Bolted to the palm frame of a prosthetic hand, this piece is the fixed half of a finger's knuckle. From the knuckle's axis, the frame's face lies 18 mm behind and ends at least 13.5 mm toward the back of the hand; it has two M2 screws 8 mm apart, 2.5 mm toward the back, and a 2 mm dowel at 9 mm, standing out 3 mm; the finger's fork, 8.7 mm inside, swings 90° on a 3 mm pin in two 4.5 mm bushes with 0.3 mm flanges, beside a pulley 13.8 × 2.3 mm and a coil spring of 5.2 mm mean radius, and its tail has a flat 1 mm to the palm side that must stop the straight finger. A 4 mm wide force-sensing beam, 5.1 mm deep at its root, with a round end 7 mm toward the back, enters from the frame's side and must bend freely from 0.5 mm palmward, but no further than 0.05 mm; the tendon's sheath pushes on it 6.5 mm palmward, from where the tendon runs to the pulley, and the beam's front can bear a gauge 2.2 mm wide, whose lead leaves toward the back; an elastic return cord is looped on a 2 mm pin 8.6 mm behind the axis and 4.6 mm toward the back; the finger carries 25 N at 31 mm, on sweaty skin, and 80 are needed a year.

Exposed to sweat, the piece is 6061-T6, which resists stress corrosion better than the 7000 alloys. It is milled in four set-ups, and the pulley's slot is sawn. No end mill leaves a sharp inner corner where plate, ledge and tongue meet, so the edges between plate and ledge have a radius of 0.8 mm, for a 1.5 mm cutter; 1 mm would run out on the plate's very edge. The fork's tail ends 7 mm behind the axis and the plate starts at 11 mm, so the radius clears it. The edges between ledge and tongue stay sharp, as the fork lies only 0.35 mm off the tongue and must land flat on the ledge; a cutter parallel to the joint pin leaves them so. Only on the ledge's palm side, where the tongue stands 0.7 mm above the ledge's round, may a cutter's radius of up to 1 mm stay: the fork never comes there.

The tongue is 8 mm thick: with both bush flanges that makes 8.6 mm in the 8.7 mm fork. A 2.5 mm slot takes the pulley, and a ring-shaped recess 2 mm deep takes the spring. A ledge 1 mm palmward of the axis meets the fork's tail, so the straight stop needs no extra piece.

The plate is 7 mm thick and reaches 17 mm toward the back. The load tips it about the frame's edge: 25 × 44.5/11 = 101 N, or about 51 N for each M2 screw. A set screw from the back takes up the dowel's play.

The beam's root sits in a 4.1 mm pocket. Where the beam bends, the pocket widens to 5 mm and is 0.05 mm deeper, so its floor is the overload stop.

The model, in CadQuery:

```python
"""Knuckle base."""

import math
import cadquery as cq

LINK_D = 14
TONGUE_W = 8
SLOT_W = 2.5
KNUCKLE_R = 7
CORNER_R = 1.65
PRESS, RUN = 0.02, 0.03  # what a reamer is under or over a bought pin
BUSH_D = 4.5
PLATE_FRONT, PLATE_REAR, PLATE_BACK, PLATE_PALM, PLATE_W = -11, -18, -17, 8.2, 15
STUB_END, LEDGE_Y = -4, 1
LEDGE_ROOT_R = 0.8  # between plate and ledge, for a 1.5 mm cutter parallel to the joint pin
GROOVE_FLOOR = -13
BAND_PIN_AT, SMALL_PIN_D = (-8.6, -4.6), 2
SMALL_PIN_SEAT = SMALL_PIN_D - PRESS / 2
BASE_SCREW_Y, BASE_SCREW_Z, BASE_DOWEL_Y, DOWEL_OUT = -2.5, 4, -9, 3
DOWEL_SCREW_X, DOWEL_SCREW_WELL = -16, 3
SEAT_W, SEAT_FLOOR, SEAT_ROOT, SEAT_GAP = 4, GROOVE_FLOOR + 0.1, (-7, 0.5), 0.5
BEAM_TRAVEL = 0.05  # at about 150 N of tendon, under half its yield, the beam's end lands on the knuckle base
RECESS_FLOOR = 2
RECESS_W = 1.7
COIL_WIRE, COIL_R, FIXED_LEG, FIXED_LEAN, HUB_R, RIM_END = 0.5, 5.2, 6, 30, 4.3, 2.5
SCREW_D, PITCH, TAP_DRILL, CLEAR = 2, 0.4, 1.6, 2.4
POINT = 0.3
PILOT_UNDER = 0.2
PILOT_PAST = 0.6
TAP_PAST = 2


def blind_hole(d, depth, pilot_d, pilot_depth):
    """A stepped hole along x with a drill point, its mouth at the origin."""
    return (
        cq.Workplane("XY")
        .polyline([
            (0, 0),
            (0, d / 2),
            (depth, d / 2),
            (depth, pilot_d / 2),
            (pilot_depth, pilot_d / 2),
            (pilot_depth + POINT * pilot_d, 0),
        ])
        .close()
        .revolve(360, (0, 0, 0), (1, 0, 0))
    )


def spring_recess():
    """The ring-shaped seat of a return spring in a tongue's side, open in front for the moving leg."""
    r = HUB_R + RECESS_W
    leg = cq.Location((0, 0, 0), (0, 0, 1), -FIXED_LEAN) * cq.Location(
        (-FIXED_LEG / 2, (RECESS_W - COIL_WIRE) / 2 - COIL_R, 0)
    )
    sketch = (
        cq.Sketch()
        .circle(r)
        .push([(LINK_D / 2, 0)])
        .rect(LINK_D, 2 * r)
        .reset()
        .push([(RIM_END + LINK_D / 2, 0)])
        .rect(LINK_D, LINK_D)
        .reset()
        .push([leg])
        .slot(FIXED_LEG, RECESS_W)
        .reset()
        .circle(HUB_R, mode="s")
        .clean()
    )
    return cq.Workplane("XY", origin=(0, 0, RECESS_FLOOR)).placeSketch(sketch).extrude(TONGUE_W)


def knuckle():
    """The round tongue that a first link turns on, with the ledge that stops the link when straight and just past square."""
    bulge = LEDGE_ROOT_R * (1 - math.sqrt(0.5))
    ledge = (
        cq.Workplane("XY")
        .moveTo(PLATE_FRONT, LEDGE_Y - LEDGE_ROOT_R)
        .threePointArc(  # the radius between plate and ledge
            (PLATE_FRONT + bulge, LEDGE_Y - bulge),
            (PLATE_FRONT + LEDGE_ROOT_R, LEDGE_Y),
        )
        .lineTo(STUB_END - CORNER_R, LEDGE_Y)
        .tangentArcPoint((STUB_END, LEDGE_Y + CORNER_R), relative=False)
        .lineTo(STUB_END, KNUCKLE_R - 0.2)
        .lineTo(PLATE_FRONT, KNUCKLE_R - 0.2)
        .close()
        .extrude(PLATE_W, both=True)
    )
    stub = (
        cq.Workplane("YZ", origin=(PLATE_FRONT, 0, 0))
        .circle(PLATE_W / 2)
        .extrude(STUB_END - PLATE_FRONT)
        .intersect(ledge)
    )
    neck = cq.Workplane("XY").center(PLATE_FRONT / 2, 0).box(-PLATE_FRONT, 2 * KNUCKLE_R, TONGUE_W)
    tongue = cq.Workplane("XY").circle(KNUCKLE_R).extrude(TONGUE_W / 2, both=True)
    bush_hole = cq.Workplane("XY").circle(BUSH_D / 2).extrude(TONGUE_W, both=True)
    band_pin_hole = (
        cq.Workplane("XY").center(*BAND_PIN_AT).circle(SMALL_PIN_SEAT / 2).extrude(TONGUE_W, both=True)
    )
    return (
        stub.union(neck)
        .union(tongue)
        .cut(spring_recess())
        .cut(bush_hole)
        .cut(band_pin_hole)
    )


plate_mid = (PLATE_BACK + PLATE_PALM) / 2
plate = (
    cq.Workplane("YZ", origin=(PLATE_REAR, plate_mid, 0))
    .rect(PLATE_PALM - PLATE_BACK, PLATE_W)
    .extrude(PLATE_FRONT - PLATE_REAR)
)
groove = (
    cq.Workplane("YZ", origin=(GROOVE_FLOOR, plate_mid, 0))
    .rect(PLATE_PALM - PLATE_BACK, SLOT_W)
    .extrude(KNUCKLE_R + 1 - GROOVE_FLOOR)
)
# pocket of the force-sensing beam's root
root_pocket = (
    cq.Workplane("YZ", origin=(PLATE_REAR, PLATE_PALM, 0))
    .slot2D(2 * (PLATE_PALM - SEAT_ROOT[0]) + 0.1, SEAT_W + 0.1)
    .extrude(SEAT_FLOOR - PLATE_REAR)
)
# room for the beam to bend; the floor is the overload stop
beam_room = (
    cq.Workplane("YZ", origin=(PLATE_REAR, PLATE_PALM, 0))
    .rect(2 * (PLATE_PALM - SEAT_ROOT[1]), SEAT_W + 2 * SEAT_GAP)
    .extrude(SEAT_FLOOR + BEAM_TRAVEL - PLATE_REAR)
    .edges("|X")
    .fillet(CORNER_R)
)

base_screw_hole = blind_hole(SCREW_D, 4.7, TAP_DRILL, 4.7 + TAP_PAST * PITCH)
dowel_d, dowel_depth = SMALL_PIN_D + RUN, DOWEL_OUT + 0.3
dowel_hole = blind_hole(dowel_d, dowel_depth, round(dowel_d - PILOT_UNDER, 1), dowel_depth + PILOT_PAST)

dowel_screw_mouth = cq.Workplane("XZ", origin=(DOWEL_SCREW_X, PLATE_BACK, 0))
dowel_screw_well = dowel_screw_mouth.circle((CLEAR - 0.2) / 2).extrude(-DOWEL_SCREW_WELL)
dowel_screw_thread = dowel_screw_mouth.circle(SCREW_D / 2).extrude(PLATE_BACK - BASE_DOWEL_Y, combine=False)

result = (
    plate.union(knuckle())
    .cut(groove)
    .cut(root_pocket)
    .cut(beam_room)
    .cut(base_screw_hole.translate((PLATE_REAR, BASE_SCREW_Y, -BASE_SCREW_Z)))
    .cut(base_screw_hole.translate((PLATE_REAR, BASE_SCREW_Y, BASE_SCREW_Z)))
    .cut(dowel_hole.translate((PLATE_REAR, BASE_DOWEL_Y, 0)))
    .cut(dowel_screw_well)
    .cut(dowel_screw_thread)
)
```
